An ultrasonic module looks out through the front plate of a small rover, and we need the piece that holds it there from behind. Take the plate's inner face and the module's centre as datum.

The module's board is 45 × 20 × 1.6 mm, with parts 1.5 mm high on its back. Foam 1 mm thick when squeezed lies between plate and board. A four-pin header, 10.2 mm wide, sits 8.3 mm below centre. With its plug it reaches 16.5 mm straight back from the board and must stay free to plug.

Two M3 screws come through the plate from the front, 27 mm either side of centre. There is room for 64 mm of width, 12 mm below centre and 11 mm behind the plate. Loads are only the foam's pressure and the vibration of driving, indoors in dry dust. One is needed a year.

A thin-walled box with a stepped pocket, wanted once, suits printing in nylon powder: no mould and no supports to clean out. It is PA12.

The front pocket is 45.6 × 20.6 and 2.6 deep, which is the board plus the squeezed foam. The board therefore sits on a ledge and the foam presses it there without screws. Behind the ledge the pocket is 42 × 18, clear of the parts on the board's back, and closes with a 1.5 back wall. The whole depth is 10.5, inside the 11 allowed.

A 14 wide notch opens the back and the lower wall behind the header, so the plug goes on with the module in place.

Ears 5 thick carry 4 mm holes at ±27 for heat-set M3 inserts 4 long, because threads cut in nylon would wear with repeated service.

The part in FreeCAD (millimetres):

```python
"""Sonar holder. Holds the module behind the nose plate; z points to the rear from the plate's inner face, y down."""

import FreeCAD as App
import Part
from FreeCAD import Vector

INSERT_D = 4
SONAR_BOARD = (45, 20)
SONAR_SCREW_X = 27
SONAR_GAP = 1
HOLDER, HOLDER_EAR = (48.4, 23.4, 10.5), 5
SONAR_NOTCH_W = 14
PCB = 1.6


def base_box(x, y, z, cy=0):
    """Box standing on z = 0, centred on (0, cy)."""
    return Part.makeBox(x, y, z, Vector(-x / 2, cy - y / 2, 0))


wide, high, deep = HOLDER
body = base_box(wide, high, deep)
body = body.makeFillet(1.5, [e for e in body.Edges if e.BoundBox.ZLength > deep / 2])

x, r = SONAR_SCREW_X, 9 / 2
slot = Part.Wire([
    Part.LineSegment(Vector(-x, -r, 0), Vector(x, -r, 0)).toShape(),
    Part.Arc(Vector(x, -r, 0), Vector(x + r, 0, 0), Vector(x, r, 0)).toShape(),
    Part.LineSegment(Vector(x, r, 0), Vector(-x, r, 0)).toShape(),
    Part.Arc(Vector(-x, r, 0), Vector(-x - r, 0, 0), Vector(-x, -r, 0)).toShape(),
])
ears = Part.Face(slot).extrude(Vector(0, 0, HOLDER_EAR))
part = body.fuse(ears).removeSplitter()

part = part.cut(base_box(SONAR_BOARD[0] + 0.6, SONAR_BOARD[1] + 0.6, SONAR_GAP + PCB))
part = part.cut(base_box(SONAR_BOARD[0] - 3, SONAR_BOARD[1] - 2, deep - 1.5))
# open behind and below the header, for straight or angled pins and their plug
part = part.cut(base_box(SONAR_NOTCH_W, 16, deep, high / 2))
for sx in (-SONAR_SCREW_X, SONAR_SCREW_X):
    part = part.cut(Part.makeCylinder(INSERT_D / 2, deep, Vector(sx, 0, 0)))

result = part.removeSplitter()
Part.show(result)
```
